A small drain flap, 3 mm thick, is fixed on the outside of a 4 mm steel door by a hand knob and a screw. Both are M8 × 16 and pass through 9 mm holes in flap and door. The door skin is too thin to hold a thread, so give me something behind it for each of them to screw into.

There isn't much space. Sideways, the nearest obstacle is 25 mm from the hole's centre; below, the door's folded edge begins 40 mm away. Upwards it is free. Behind the door, the edge of the side box's floor lies 10 mm from the skin, from 15 to 25 mm below the knob's hole. The knob gets turned with muddy gloves, many times a year, and whatever you fit mustn't turn with it or fall off when the screw is out. We use 48 of these annually.

A loose nut would turn or get lost, so this is a small tapped block that is welded to the back of the door.

It is 8 mm thick. The screw has 16 − 3 − 4 = 9 mm left after flap and door, so it engages for the full 8 mm, one diameter, and its end stands out by 1 mm, well above the floor. That is a good length for a thread in mild steel that is used often.

A 10 mm block would give the thread 1 mm more, but the knob's block would then touch the edge of the floor behind it: there would be no gap for paint or for the welded box's tolerance, and the door might not lie flat. At 8 mm there are 2 mm of air.

Across the door the block is 28 mm wide, which leaves 11 mm to the nearest obstacle for the weld. Upright it is 50 mm, 25 mm to each side of the thread and 15 mm clear of the folded edge. The longer sides give the weld a lever against the knob's torque.

The outline is laser-cut with 4 mm corner radii. Mild steel welds to the door without fuss, and both are painted together.

The model, in build123d:

```python
"""Flap pad."""

import math
from build123d import *

SUB = Mode.SUBTRACT
X, Y, Z = Vector(1, 0, 0), Vector(0, 1, 0), Vector(0, 0, 1)
ENDS = (-1, 1)  # front, rear
COARSE = {3: 0.5, 4: 0.7, 5: 0.8, 6: 1, 8: 1.25, 10: 1.5, 12: 1.75, 16: 2, 20: 2.5}


def sin(a):
    return math.sin(math.radians(a))


def cos(a):
    return math.cos(math.radians(a))


def tan(a):
    return math.tan(math.radians(a))


def ring(d, count, start=0):
    return [(d / 2 * cos(start + 360 * k / count), d / 2 * sin(start + 360 * k / count)) for k in range(count)]


def both(*values):
    return [s * v for v in values for s in (-1, 1)]


def grid(xs, ys):
    return [(x, y) for x in xs for y in ys]


TYRE_R = 585
HYPOID = 40  # the drive line and the rocking axis lie this far above the wheel centres
DRIVE_Z = TYRE_R + HYPOID
PAD_T = 25
PAD_BOLTS = grid(both(38), both(88))
PAD_DOWEL = (42, 0)
KEEPER = (PAD_DOWEL[0], 18)
PINION_SEAT, PINION_FACE = 337, 430
FLANGE_T = 20
FLANGE_BOLTS = ring(130, 8, 22.5)
MOTOR_FACE = -175
GEARBOX_BOLT = (235, 70)
MOTOR_L = 455
TAIL_MOUNT = (240, MOTOR_FACE - MOTOR_L - 65)
BELLY_Z = 500
COVER_T, RAIL_T, BELLY_T = 12, 25, 10
FRAME_Z = BELLY_Z + BELLY_T
FRAME_IN = 345
SIDE_T = 25
FRAME_OUT = FRAME_IN + SIDE_T
ARCH_Z = 885
BULKHEAD_T = 25
UPPER_WINDOW, LOWER_WINDOW = (250, 1215, 390, 180), (350, 705, 220, 170)  # y, z, length, height
WING_T = 16
WALL_Y = 532
LEDGE_T = 25
BLOCK_T = 90
BLOCK_R = 90
BLOCK_BOLTS = grid([0, *both(50, 100)], both(22.5))
BLOCK_PAD = (280, 100, 17)  # faced to this after welding
SPOT_DEPTH = 3
BLOCK_MID = BLOCK_T / 2 - SPOT_DEPTH
BLOCK_UP = ARCH_Z - BLOCK_PAD[2] - DRIVE_Z
BUSH_L = 60
BEAM_T = 25
SKID_X = both(90, 290)
BELLY_SCREWS = (240, 465, 690, 915)
CABLE_PLATE_SCREWS = grid(both(212), both(45))
WINDOW_SCREWS = grid(both(124), both(60))
WALL_EARTHS, PLATE_EARTH = ((1048, 760), (915, 1220)), (-600, 1200)  # x, z on the box walls; y, z on the side plates
PAD_BEHIND_T = 10
FLAP_PAD_T = 8  # the floor's edge lies 10 behind the door's skin
BUMPER_T = 15
END_PLATE_T = 25
BUMPER_SCREWS = grid(both(150), [75]) + grid(both(250), [250, 360])
CAMERA_UP = 75
BRACKET_BOLTS = ((1840, 1050), (1850, 1170), (1850, 1290))
SEAM = 4
COVER_SCREW_X = (315, 972)
COVER_SCREW_Y = {"centre": (both(480, 160),) * 2, "inner": ((590, 1150), (590, 1150)), "end": ((1310, 1830), (1310, 1450))}  # on top rail and edge rail
MODULE_Y = {"centre": both(320), "inner": [880], "end": [1560]}  # module fixings M16
LIFTING_HOLES = {"centre": grid(both(200), both(100)), "inner": grid(both(450), (680, 1080)), "end": grid(both(200), (1440, 1640))}  # for eye bolts M12
HATCH_SCREWS = grid(both(220), both(150))
EDGE_Z = 1285
EDGE_SCREW_X, EDGE_SCREW_Y = 1050, {"band": both(700, 240), "arch": (860, 1150, 1420, 1615)}
DOOR_SCREWS = grid(both(513), (560, 770, 980))
POST_T = 10
PANEL_Z = (1042, EDGE_Z - SEAM)
TOP_SCREW = (722, 1215)
POCKET = (368, 1202, 290, 128)
POCKET_FOOT_T = 8
POCKET_SCREWS = grid((960, 995), [POCKET[1] + z for z in both(52)])
RUB_H = 95
RUB_Z = PANEL_Z[0] + RUB_H / 2
FLOOR_T = 10
SUPPORT_Y = 400
SUPPORT_H = 50
BATTERY_SUPPORT_H = 25
FLOOR_TOP = FRAME_Z + FLOOR_T
SUPPORT_TOP = FLOOR_TOP + SUPPORT_H
BATTERY_X = 730
BATTERY_HALF = 485
BATTERY_W = 580
BATTERY_FLOOR_T = 10
BATTERY_EAR = 315
MODULE_PITCH = 152
MODULE_AT = [(k - 2.5) * MODULE_PITCH for k in range(6)]
MODULE_RAIL_T = 20
BATTERY_RIM_T = 15
BATTERY_RIM = (BATTERY_W / 2 + 6, BATTERY_HALF + 6)
LID_SCREWS = grid(both(BATTERY_RIM[0] - 9), [0, *both(160, 320, BATTERY_RIM[1] - 9)]) + grid([0, *both(145)], both(BATTERY_RIM[1] - 9))
BATTERY_EARTH = (WALL_EARTHS[0][0] - BATTERY_X, 445)
BUFFER_AT = (445, 840)
BUFFER_H = 30
BUFFER_STUD = 20
BUFFER_PAD_T = BATTERY_X - BATTERY_W / 2 - BUFFER_H - FRAME_OUT
BAR_T = 20
BAR_SEAT_T = 30
BAR_SEAT_Y = WALL_Y - WING_T / 2 - BAR_SEAT_T / 2
BAR_SCREWS = grid(both(BAR_SEAT_Y), both(22))
TRAY_T = 6
H_TRAY_T = 8
E_TRAY_Z = 1100
E_TRAY_SCREWS = grid((425, 880), both(475))
H_TRAY_SCREWS = grid((-450, -1020), both(SUPPORT_Y))
E_TOP, H_TOP, TRAY_EARTH = E_TRAY_Z + TRAY_T, SUPPORT_TOP + H_TRAY_T, (WALL_EARTHS[1][0], 440)
UNITS = {
    "Inverter": ((580, -290, E_TOP), (300, 330, 130), 0, {"U": (-X, -110, 89, 30), "V": (-X, -60, 89, 30), "W": (-X, -10, 89, 30), "water out": (-X, 50, 60, 22), "water in": (-X, 110, 60, 22),
                                                         "resolver": (-X, 80, 108, 16), "plus": (Y, -70, 70, 32), "minus": (Y, -20, 70, 32), "control": (X, 60, 90, 20), "enable": (X, 110, 90, 16)}),
    "Distribution unit": ((620, 170, E_TOP), (300, 160, 130), 0, {"plus": (-Y, -110, 70, 32), "minus": (-Y, -60, 70, 32), "control": (-Y, -10, 70, 20), "battery plus": (-Y, 40, 70, 32), "battery minus": (-Y, 90, 70, 32),
                                                                  "sockets": (-Y, 125, 100, 16), "generator": (-X, 14, 90, 32), "converter": (X, 45, 45, 20), "charge": (X, 0, 96, 32)}),
    "Converter": ((600, 362, E_TOP), (300, 200, 110), 0, {"in": (X, -55, 45, 20), "plus": (-X, -58, 85, 26), "minus": (-X, -28, 85, 26), "water out": (-X, 6, 50, 22), "water in": (-X, 50, 50, 22)}),
    "Controller": ((900, -358, E_TOP), (170, 200, 50), 9, {"supply": (Y, 30, 26, 20), "radio": (Y, 0, 26, 20), "bus": (Y, -30, 26, 20), "battery": (Y, -58, 26, 20), "distribution": (-X, 30, 26, 20), "trunk": (-X, -30, 26, 24)}),
    "Receiver": ((925, 290, E_TOP), (120, 100, 50), 0, {"bus": (-Y, -20, 30, 16), "relay": (-Y, 25, 30, 16), "aerial": (Y, -28, 30, 16)}),
    "Fuse box": ((-975, 256, H_TOP), (140, 260, 90), 0, {"field": (Y, 0, 55, 20), "minus": (-Y, 34, 55, 26), "control": (-Y, -34, 55, 20), "converter plus": (Z, (0, 48), 90, 26), "converter minus": (Z, (0, 78), 90, 26),
                                                        "plus": (Z, (0, -10), 90, 26), "pump plus": (Z, (0, -45), 90, 26), "pump minus": (Z, (0, -80), 90, 26)}),
    "Field module": ((620, 1000, -FRAME_IN), (400, 110, 45), 0, {"power": (-X, 0, 22, 30), **{(row, k): (row * Y, 34 * (k - 4.5), 25, 18) for row in (1, -1) for k in range(10)}}),  # on the right side plate: y, z, x
    "Video transmitter": ((-740, 1120, -FRAME_IN), (160, 110, 45), 0, {"front": (Y, -40, 18, 16), "rear": (Y, 0, 18, 16), "supply": (Y, 40, 25, 16), "aerial": (X, 0, 25, 16)}),  # likewise
}
BOARD_AT = (900, 0)
CASE_FEET = grid(both(76), both(65))
LEAD_AT = ((-680, 160), (-680, 350))
TIE_Y = (50, 460)
SEAT_SCREWS = grid([LEAD_AT[0][0] + x for x in both(186)], [y for _, y in LEAD_AT])
POWER_AT, POWER_BOLTS = (-740, -70), grid(both(35), both(85))
MANIFOLD_SIZE = (70, 270, 90)
MANIFOLD_BOLTS = grid(both(26), (-10, 115))
BRAKE_VALVES, STEERING_VALVES, DUMP_VALVE = (-92, -42), (8, 58), 108  # y of the stations: front, rear
VALVE_Y = (*BRAKE_VALVES, *STEERING_VALVES, DUMP_VALVE)
VALVE_BOLTS = grid([-21.5], both(15.5)) + grid([19], both(16.25))
PORT_Z, GALLERY_Z, SLANT = {"A": 50, "B": 76}, {"P": 32, "T": 16}, {"P": -9, "T": 9}  # ports M14 x 1.5, ISO 9974
GALLERY = {way: ((MANIFOLD_SIZE[2] - z) * tan(SLANT[way]), z) for way, z in GALLERY_Z.items()}
FEED_PORTS = {"pump": (100, "P"), "accumulator": (50, "P"), "brake charge": (6, "P"), "brake feed": (-60, "P"), "tank": (-105, "T")}  # y and gallery
WORK_PORTS = grid(STEERING_VALVES, "AB") + grid(BRAKE_VALVES, "A")
FILTER_AT = (-858, -205)
FILTER_BOLTS = [(-42, 22), (40, -24)]
ACCUMULATOR_AT = (-965, -270)
ACCUMULATOR_BOLTS = [(-70, 70), (70, -70)]
BRAKE_STORE_AT = (-940, -425)
BRAKE_STORE_BOLTS = [(-72, -20), (108, 0)]
RADIATOR_Z = 1130
RADIATOR_BOLTS = grid(both(180), both(210))
PUMP_AT, PUMP_BOLTS = (560, 950), both(55)


def unit_screws(name):
    w, l, _ = UNITS[name][1]
    return grid(both(w / 2 - 11), both(l / 2 - 11))


def shifted(at, spots):
    return [(at[0] + x, at[1] + y) for x, y in spots]


def tapped(d, spots, t, pitch=None):
    """Threads through a plate that lies on z = 0: (diameter, pitch, mouth, way in, depth, blind)."""
    return [(d, pitch or COARSE[d], Vector(x, y, t), -Z, t, False) for x, y in spots]


def blind(d, mouths, way, depth, pitch=None):
    return [(d, pitch or COARSE[d], Vector(p), way, depth, True) for p in mouths]


def rail_screws(rail):
    return [(COVER_SCREW_X[rail], y) for y in [*COVER_SCREW_Y["centre"][rail], *both(*COVER_SCREW_Y["inner"][rail], *COVER_SCREW_Y["end"][rail])]]


def window_screws(window, spots, e):
    return shifted((e * window[0], window[1]), spots)


E_UNITS, H_UNITS = ("Inverter", "Distribution unit", "Converter", "Controller", "Receiver"), ("Fuse box",)
BAY_UNITS = ("Field module", "Video transmitter")
E_UNIT_SCREWS = [p for name in E_UNITS for p in shifted(UNITS[name][0], unit_screws(name))]
H_UNIT_SCREWS = [p for name in H_UNITS for p in shifted(UNITS[name][0], unit_screws(name))] + shifted(POWER_AT, POWER_BOLTS) + shifted(FILTER_AT, FILTER_BOLTS)
H_UNIT_SCREWS += shifted(ACCUMULATOR_AT, ACCUMULATOR_BOLTS) + shifted(BRAKE_STORE_AT, BRAKE_STORE_BOLTS)
THREADS = {
    "Side plate": tapped(12, [(e * y, z) for e in ENDS for y, z in BRACKET_BOLTS], SIDE_T) + tapped(8, shifted(PUMP_AT, grid([0], PUMP_BOLTS)), SIDE_T)
    + tapped(6, [p for name in BAY_UNITS for p in shifted(UNITS[name][0], unit_screws(name))], SIDE_T) + blind(10, [(y, FRAME_Z, SIDE_T / 2) for y in both(*BELLY_SCREWS)], Y, 20)
    + tapped(8, [p for e in ENDS for p in window_screws(UPPER_WINDOW, CABLE_PLATE_SCREWS, e)], SIDE_T) + tapped(6, [PLATE_EARTH, *[p for e in ENDS for p in window_screws(LOWER_WINDOW, WINDOW_SCREWS, e)]], SIDE_T),
    "Belly beam": blind(12, [(x, BELLY_Z, BEAM_T / 2) for x in SKID_X], Y, 24),
    "Box wall": tapped(6, WALL_EARTHS, WING_T),
    "Bulkhead": tapped(8, shifted((0, RADIATOR_Z), RADIATOR_BOLTS), BULKHEAD_T),
    "End plate": tapped(12, BUMPER_SCREWS, END_PLATE_T),
    **{name: tapped(20, [(0, CAMERA_UP)], BUMPER_T, 1.5) for name in ("Bumper plate", "Rear bumper plate")},
    "Top rail": tapped(10, rail_screws(0), RAIL_T) + tapped(16, grid(COVER_SCREW_X[:1], [*MODULE_Y["centre"], *both(*MODULE_Y["inner"], *MODULE_Y["end"])]), RAIL_T),
    "Edge rail": tapped(10, rail_screws(1), RAIL_T) + tapped(8, grid([EDGE_SCREW_X], [*EDGE_SCREW_Y["band"], *both(*EDGE_SCREW_Y["arch"])]), RAIL_T),
    "Gearbox ledge": tapped(20, grid(GEARBOX_BOLT[:1], both(GEARBOX_BOLT[1])), LEDGE_T),
    "Motor ledge": tapped(12, [(TAIL_MOUNT[0], 0)], LEDGE_T),
    "Axle seat": tapped(20, PAD_BOLTS, PAD_T) + tapped(8, [KEEPER], PAD_T),
    "Trunnion block": blind(20, [(x, BLOCK_UP, BLOCK_MID + z) for x, z in BLOCK_BOLTS], -Y, 40),
    "Pinion flange": [(12, COARSE[12], Vector(x, y, PINION_FACE - PINION_SEAT), -Z, FLANGE_T, False) for x, y in FLANGE_BOLTS],
    "Lamp pad": tapped(6, [(0, 0)], PAD_BEHIND_T),
    "Door post": tapped(8, [(0, z) for y, z in DOOR_SCREWS if y > 0] + [(0, RUB_Z)], POST_T),
    "Hook rest": tapped(8, [TOP_SCREW], POST_T),
    "Pocket foot": tapped(8, POCKET_SCREWS, POCKET_FOOT_T),
    "Buffer pad": blind(10, [(0, 0, BUFFER_PAD_T)], -Z, BUFFER_STUD + 4),
    "Bar seat": blind(10, [(0, z, 0) for y, z in BAR_SCREWS if y > 0], -Z, 24),
    "Buffer bar": tapped(10, grid(both(BUFFER_AT[0]), [0]), BAR_T),
    "Flap pad": tapped(8, [(0, 0)], FLAP_PAD_T),
    "Battery support": tapped(12, [(BATTERY_X + x, 0) for x in both(BATTERY_EAR)], BATTERY_SUPPORT_H),
    "Tray support": blind(10, [(-x, 0, SUPPORT_H) for x, y in H_TRAY_SCREWS if y > 0], -Z, 16),
    "Generator arm": blind(16, [(x, 0, SUPPORT_H) for x in (500, 950)], -Z, 28),
    **{f"{cover.title()} cover": tapped(12, spots, COVER_T) for cover, spots in LIFTING_HOLES.items()},
    "Hatch": tapped(12, grid(both(120), [0]), COVER_T),
    "Hatch ledge": tapped(10, [(x, y) for x, y in HATCH_SCREWS if y > 0], COVER_T),
    "Tray ledge": tapped(8, [(x, 0) for x, y in E_TRAY_SCREWS if y > 0], WING_T),
    "Battery floor": tapped(6, [BATTERY_EARTH], BATTERY_FLOOR_T),
    "Module rail": blind(8, [(0, y, MODULE_RAIL_T) for y in MODULE_AT], -Z, 10),
    "Battery rim": blind(6, [(x, y, BATTERY_RIM_T) for x, y in LID_SCREWS], -Z, 8),
    "Electronics tray": tapped(6, [*E_UNIT_SCREWS, *shifted(BOARD_AT, CASE_FEET), TRAY_EARTH], TRAY_T),
    "Hydraulic tray": tapped(6, H_UNIT_SCREWS + SEAT_SCREWS, H_TRAY_T) + tapped(8, grid([LEAD_AT[0][0]], TIE_Y), H_TRAY_T),
    "Manifold": blind(5, [(x, station + y, MANIFOLD_SIZE[2]) for station in VALVE_Y for x, y in VALVE_BOLTS], -Z, 12) + blind(8, [(x, y, 0) for x, y in MANIFOLD_BOLTS], Z, 19)
    + blind(14, [(MANIFOLD_SIZE[0] / 2, y, PORT_Z[way]) for y, way in WORK_PORTS], -X, 13, 1.5) + blind(14, [(-MANIFOLD_SIZE[0] / 2, y, GALLERY_Z[way]) for y, way in FEED_PORTS.values()], X, 13, 1.5)
    + [h for e in ENDS for h in blind(14, [(x, e * MANIFOLD_SIZE[1] / 2, z) for x, z in GALLERY.values()], -e * Y, 13, 1.5)],
}
THREADS["Trunnion block"] += [(10, 1, Vector(0, -BLOCK_R, BUSH_L / 2), Y, 10, True)]
RUN_OUT = 3  # pitches of drilled hole below a blind thread
DRILL_POINT = 118


def box_corners(x0, x1, y0, y1):
    return [(x0, y0), (x1, y0), (x1, y1), (x0, y1)]


def plate(t, corners, holes=(), windows=(), on=Plane.XY, r=0, mode=Mode.ADD):
    """Extrudes an outline with round holes (d, places) and windows (x, y, width, height, radius)."""
    with BuildSketch(on) as outline:
        Polygon(*corners, align=None)
        if r:
            fillet(outline.vertices(), r)
        for d, spots in holes:
            with Locations(*spots):
                Circle(d / 2, mode=SUB)
        for x, y, w, h, radius in windows:
            with Locations((x, y)):
                RectangleRounded(w, h, radius, mode=SUB)
    extrude(outline.sketch, t, dir=on.z_dir, mode=mode)


def facing(point, way):
    return Plane(origin=Vector(point), z_dir=way)


def turn(profile, on=Plane.XY, mode=Mode.ADD):
    """Revolves an outline of (height, radius) about the plane's normal."""
    with BuildSketch(Plane(on.origin, x_dir=on.z_dir, z_dir=on.z_dir.cross(on.x_dir))) as section:
        Polygon(*profile, align=None)
    return revolve(section.sketch, Axis(on.origin, on.z_dir), mode=mode)


def drilled(d, depth):
    """A drill's outline, with its point."""
    return [(0, 0), (0, d / 2), (depth, d / 2), (depth + d / 2 / tan(DRILL_POINT / 2), 0)]


def tap(name):
    cuts = []
    for d, pitch, at, way, depth, is_blind in THREADS[name]:
        below = [(depth, (d - pitch) / 2), *drilled(d - pitch, depth + RUN_OUT * pitch)[2:]] if is_blind else [(depth, 0)]
        cuts.append(turn([(0, 0), (0, d / 2), (depth, d / 2), *below], facing(at, way), Mode.PRIVATE))
    add(cuts, mode=SUB)


name = "Flap pad"

with BuildPart() as part:
    plate(FLAP_PAD_T, box_corners(*both(14, 25)), r=4)
    tap(name)

result = part.part
```
